In a robot's forearm gearbox this shaft takes the torque of a wheel, 13.5 N m continuous and 37 at peak, and passes it on to a second wheel, in oil and in both directions. From the rear face of its rear bearing, a needle bearing that runs directly on a 12 mm journal, the places are: needles 0 to 16 mm with a thrust washer behind them, first wheel 18 to 27 mm with a 14 mm bore and a 5 mm keyway, second wheel 32 to 47 mm with 73 teeth of module 1.25 at 56.25 mm centre distance, and a ball bearing of 12 mm bore from 85 to 93 mm that must slide on. Between 49 and 81 mm a large gear's tips pass 13.1 mm from the axis; 1,500 are needed yearly.

The second mesh needs 2 x 56.25 / 1.25 - 73 = 17 teeth, the fewest that a standard 20 degree hob cuts without undercut. They are too small for a bore, so they are cut into the shaft itself. At 37 N m they carry 3.5 kN, about 620 MPa at the root over 15 mm. That calls for case-hardened 16MnCr5, and the hard case also serves as the needles' raceway.

The teeth are 18 mm wide and overlap the wheel at both sides. The first wheel is pressed onto a seat of 14.03 mm with a key, against a 17.5 mm collar. The collar stays below the tooth root of 18.1 mm, so the hob clears it.

Past the large gear the shaft is 16 mm thick and leaves 5.1 mm of air. Bending there is about 150 MPa at peak.

The needle journal is ground to 11.98 mm and the front one to 11.99, which slides into its bearing. The shaft ends 0.5 mm short of the thrust washer, as end play.

CAD program (CadQuery, mm):

```python
"""Layshaft 1. z runs forward along its axis; z = 0 lies 8 mm ahead of the rear bearing's rear face, so the brief's places are z + 8."""

import math
import cadquery as cq


def polar(r, angle):
    return r * math.cos(math.radians(angle)), r * math.sin(math.radians(angle))


EDGE = 0.5
PLAY, BACKLASH = 0.04, 0.04  # on a pilot; of a mesh on fixed centres, as a share of the module
TIGHT = 0.03
CLOSURE = 0.02  # comes off the journal (f5) of a needle bearing whose ring is pressed into aluminium, and closes there
KEY_14 = (5, 5, 8, 3)
NK12 = (12, 19, 16)

module, count, start, end = 1.25, 17, 22, 40
journal = (NK12[0] - CLOSURE) / 2
seat = (14 + TIGHT) / 2
shoulder = 17.5 / 2
tip = module * (count + 2) / 2
shaft = 16 / 2
pilot = (12 - PLAY / 4) / 2


def gap_angle(r):
    """Half the angle of a 20 degree involute tooth gap at radius r."""
    def involute(angle):
        return math.tan(angle) - angle
    base = module * count / 2 * math.cos(math.radians(20))
    return math.degrees((math.pi / 2 + BACKLASH / 2) / count - involute(math.radians(20)) + involute(math.acos(min(base / r, 1))))


def tooth_gaps():
    """All that the hob takes away; a tooth stands on +x."""
    pitch = module * count / 2
    root, out = pitch - 1.25 * module, pitch + 1.1 * module
    foot = max(pitch * math.cos(math.radians(20)), root + 0.3 * module)
    flank = [(r, gap_angle(r)) for r in (foot, (foot + out) / 2, out)]
    floor = flank[0][1] - math.degrees(0.2 * module / root)
    gaps = (
        cq.Workplane("XY", origin=(0, 0, start))
        .circle(out + 2)
        .moveTo(*polar(out, flank[2][1] - 180 / count))
    )
    for k in range(count):
        middle = (k + 0.5) * 360 / count
        before, after = ([polar(r, middle + s * a) for r, a in flank] for s in (-1, 1))
        gaps = (
            gaps.lineTo(*before[2])
            .threePointArc(before[1], before[0])
            .lineTo(*polar(root, middle - floor))
            .lineTo(*polar(root, middle + floor))
            .lineTo(*after[0])
            .threePointArc(after[1], after[2])
        )
    return gaps.close().extrude(end - start)


# The half section (radius, z) of the turned blank
blank = (
    cq.Workplane("XZ")
    .polyline([
        (0, -7.5),
        (journal - EDGE, -7.5), (journal, -7.5 + EDGE), (journal, 9),
        (seat - EDGE, 9), (seat, 9 + EDGE), (seat, 19),
        (shoulder - EDGE, 19), (shoulder, 19 + EDGE), (shoulder, start),
        (tip - EDGE, start), (tip, start + EDGE), (tip, end - EDGE), (tip - EDGE, end),
        (shaft, end), (shaft, 77 - EDGE), (shaft - EDGE, 77),
        (pilot, 77), (pilot, 85 - EDGE), (pilot - EDGE, 85),
        (0, 85),
    ])
    .close()
    .revolve(360, (0, 0, 0), (0, 1, 0))
)

width, _, length, sunk = KEY_14
keyseat = (
    cq.Workplane("YZ", origin=(seat - sunk, 0, 14))
    .slot2D(length, width, 90)
    .extrude(sunk + 1)
)

result = blank.cut(keyseat).cut(tooth_gaps())
```
